Design the node on the left calf rail of a knee exerciser, 600 a year. It joins the rail to the driven yoke and houses the lock for leg length.

Datum: the knee axis, measuring along the rail toward the foot.
- Rail tube: 25 mm, reaching to 312. A pressed liner, 25.3 mm across and 8 long, follows to 320. A sleeve on the rail ends at 238.
- Yoke leg: 22 mm tube, its axis leaving the rail's at 257, 35° downward. Its end lies 41 mm along that line. An M4 screw from the inner side enters it at 60 mm.
- Lock: a 5 mm pin enters the rail from outside at 285. Its spring, 9.2 mm across, is held by an M12x1 hollow screw whose head seats 18 mm from the tube's face. A 20 mm knob, its disc top 30.5 mm from that face, has two 3.4 mm nibs reaching 12.5 mm from the pin's axis and 4.3 mm below the disc's top. An M4 guide screw sits opposite.

The yoke brings 420 N and 36 N m. Disinfectant is used daily.

Two angled sockets and a lock housing in one piece would mean much milling from solid. At 600 a year a gravity die in A356 suits better, with only bores and threads machined.

The parting plane holds both tube axes, and the barrel stands square to it, so everything draws without slides on the outside. The rail sleeve is 31 mm across and 82 mm long, the yoke socket 29 mm across. Bores of 25.2 and 22.2 mm leave 0.1 mm all round for adhesive. The rail is bonded over 74 mm, which spreads the 36 N m. A web up to 21 mm thick fills the angle between the sockets.

The 26.5 mm barrel has a recess for the knob and notches for its nibs. When lifted and turned, the knob rests on the rim and the pin stays out. Low bosses on the inner side give the two M4 screws enough thread.

The part in CadQuery (millimetres):

```python
"""Left junction. Joins the yoke to a calf tube, and carries the calf's length lock."""

import math
import cadquery as cq

DRAFT = 1.5
BOND = 0.2
CALF_OD = 25
SLEEVE_END = 238
CALF_LOCK, CALF_MOUTH, JUNCTION_D = 285, 320, 31
YOKE_ROOT = 257
YOKE_ANGLE = 35
YOKE_D = 22
YOKE_START, YOKE_MOUTH, YOKE_SCREW, SOCKET_OD = 41, 72, 60, 29
BARREL_D, BARREL_L, BARREL_RECESS, BARREL_EDGE_R, BARREL_BLEND = 26.5, 30.5, 12.5, 1.2, 2
LOCK_BUSH = 5
LOCK_THREAD = 12
LOCK_PITCH = 1
LOCK_PARK = 4.3
NIB_W = 3.4
SMALL_KNOB_D = 20
GUIDE_SEAT = 4.5


def sin(angle):
    return math.sin(math.radians(angle))


def cos(angle):
    return math.cos(math.radians(angle))


def tan(angle):
    return math.tan(math.radians(angle))


def rod(at, along, d, length, draft=0):
    """A round boss or hole from a point; with draft it narrows toward its far end."""
    at, along, end = cq.Vector(*at), cq.Vector(*along), d / 2 - length * tan(draft)
    if draft:
        return cq.Workplane(obj=cq.Solid.makeCone(d / 2, end, length, at, along))
    return cq.Workplane(obj=cq.Solid.makeCylinder(d / 2, length, at, along))


HIPWARD = (0, 1, 0)
FOOTWARD = (0, -1, 0)
UP = (0, 0, 1)
DOWN = (0, 0, -1)


def cast_sleeve(d, start, end):
    """A round sleeve along -Y whose ends fall away from the parting."""
    lean = d * tan(2)
    envelope = (
        cq.Workplane("YZ")
        .polyline([(-start, 0), (-start - lean, d), (-end + lean, d), (-end, 0), (-end + lean, -d), (-start - lean, -d)])
        .close()
        .extrude(d, both=True)
    )
    return rod((0, -start, 0), FOOTWARD, d, end - start).intersect(envelope)


def on_yoke(s, z=0):
    """A point on the yoke's leg, in a junction's frame, where X points down."""
    return s * sin(YOKE_ANGLE), -YOKE_ROOT - s * cos(YOKE_ANGLE), z


top = CALF_OD / 2 + BARREL_L
floor = top - BARREL_RECESS
calf_seat = CALF_OD / 2 + GUIDE_SEAT
yoke_seat = YOKE_D / 2 + GUIDE_SEAT

# The calf's sleeve, with the lock's barrel blended into it
barrel = (
    rod((0, -CALF_LOCK, 0), DOWN, BARREL_D + 2 * top * tan(DRAFT), top, DRAFT)
    .faces("<Z").edges().fillet(BARREL_EDGE_R)
)
part = (
    cast_sleeve(JUNCTION_D, SLEEVE_END, CALF_MOUTH)
    .union(barrel)
    .edges("%BSPLINE").fillet(BARREL_BLEND)
)

# The yoke's socket, and the web between the two
socket = (
    cast_sleeve(SOCKET_OD, 0, YOKE_MOUTH)
    .rotate((0, 0, 0), (0, 0, 1), YOKE_ANGLE)
    .translate((0, -YOKE_ROOT, 0))
)
web = (
    cq.Workplane("XY")
    .polyline([(0, -SLEEVE_END - 8), (0, 3 - CALF_MOUTH), on_yoke(YOKE_MOUTH - 3)[:2]])
    .close()
    .extrude(10.5, taper=3)
)
part = part.union(socket).union(web).union(web.mirror("XY"))

# The barrel's recess and notches, and the guide screw's boss opposite
notch = (
    cq.Workplane("XZ", origin=(0, -CALF_LOCK, 0))
    .polyline([
        (-NIB_W / 2 - 0.6, -top - 1),
        (-NIB_W / 2 - 0.3, -top + LOCK_PARK + 0.5),
        (NIB_W / 2 + 0.3, -top + LOCK_PARK + 0.5),
        (NIB_W / 2 + 0.6, -top - 1),
    ])
    .close()
    .extrude(BARREL_D / 2 + 1, both=True)
)
part = (
    part
    .cut(rod((0, -CALF_LOCK, -top), UP, SMALL_KNOB_D + 1, BARREL_RECESS, 3))
    .cut(notch)
    .union(rod((0, -CALF_LOCK, 0), UP, 11, calf_seat, 3))
    .union(rod(on_yoke(YOKE_SCREW), UP, 11, yoke_seat, 3))
)

# Bores; threads stand at the major diameter
inward = (-sin(YOKE_ANGLE), cos(YOKE_ANGLE), 0)
part = (
    part
    .cut(rod(on_yoke(YOKE_SCREW, yoke_seat), DOWN, 4, 7))
    .cut(rod((0, -CALF_LOCK, calf_seat), DOWN, 4, 7))
    .cut(rod((0, -CALF_LOCK, -floor), UP, LOCK_THREAD, LOCK_BUSH + 2))
    .cut(rod((0, -CALF_LOCK, -floor), UP, LOCK_THREAD - LOCK_PITCH, floor - 6))
    .cut(rod(on_yoke(YOKE_MOUTH), inward, YOKE_D + BOND, YOKE_MOUTH - YOKE_START))
    .cut(rod((0, -CALF_MOUTH, 0), HIPWARD, CALF_OD + BOND, CALF_MOUTH - SLEEVE_END + 1))
)

result = part
```
